This piece holds down the battery of an indoor delivery robot. The battery weighs 9.4 kg, is 150 wide, 280 long and 190 high, and stands on a tray whose lips stop it lengthwise only, so this piece must also stop it sideways. Under the tray's floor are four M5 threads, 92 mm to each side of the battery's middle and 18 mm ahead of and behind the piece's own middle, which lies 55 mm behind the battery's; the tray has matching holes. A foam pad, 6 mm thick when free, lies on the battery and should be squeezed by 2 mm. Sills can throw the battery up with 280 N, and turns push it sideways with 30 N. It comes off at each battery change. The yearly need is 200.

A hoop over the battery does both jobs. I bend it from 60 × 2 mm flat steel bar, which needs no cutting of the outline, then drill it in a jig and powder coat it.

Inside it is 152 wide, for 1 mm of play on each side, and 194 high, which is the battery plus the pad less its 2 mm of squeeze. The feet turn outward to 102 mm from the middle and take the four screws.

The top is the weakest place. The hoop stands 55 mm behind the battery's middle, so a battery thrown up tips about its rear bottom edge, 85 mm behind the hoop's middle, and pulls with 280 × 140/85 = 461 N. As a simple beam under 461 N spread over 152 mm the top sees 461 × 152/8 = 8.8 N m, and 60 × 2²/6 = 40 mm³ makes that 219 MPa, against a yield of 235. That is close, but the legs hold the top's ends and take part of the moment. Sideways, the battery also turns between the legs, which makes 30 N into 30 × 85/60 = 42.5 N on the front edge of one leg; at half height that gives 101 MPa.

The jig sets the pitch of the holes, but the errors of four bends still shift the legs against them, so the holes are 6.6 mm for M5 screws: the hoop can be set evenly about the battery.

CAD program (CadQuery, mm):

```python
"""Battery strap."""

import cadquery as cq

BATTERY_W = 150
BATTERY_H = 190
TRAY_T = 2
STRAP_W = 60
STRAP_SCREW = (92, 18)
STRAP_PAD_T = 6
STRAP_SQUEEZE = 2
SETTING_HOLE = 6.6  # for M5, with play to set the hoop evenly about the battery

STRAP_H = BATTERY_H + STRAP_PAD_T - STRAP_SQUEEZE

leg, foot = BATTERY_W / 2 + 1, STRAP_SCREW[0] + 10

strap = (
    cq.Workplane("XZ")
    .polyline([
        (-foot, 0), (-leg, 0), (-leg, STRAP_H), (leg, STRAP_H), (leg, 0), (foot, 0),
        (foot, TRAY_T), (leg + TRAY_T, TRAY_T), (leg + TRAY_T, STRAP_H + TRAY_T),
        (-leg - TRAY_T, STRAP_H + TRAY_T), (-leg - TRAY_T, TRAY_T), (-foot, TRAY_T),
    ])
    .close()
    .extrude(STRAP_W / 2, both=True)
)

# the bends: inside, then outside
strap = strap.edges("|Y").edges("not(<X or >X)").edges("not(<Z or >Z)").fillet(TRAY_T)
strap = strap.edges("|Y").edges("not(<X or >X)").edges("<Z or >Z").fillet(2 * TRAY_T)

strap = (
    strap.faces("<Z")
    .workplane(origin=(0, 0, 0))
    .rarray(2 * STRAP_SCREW[0], 2 * STRAP_SCREW[1], 2, 2)
    .hole(SETTING_HOLE)
)

result = strap
```
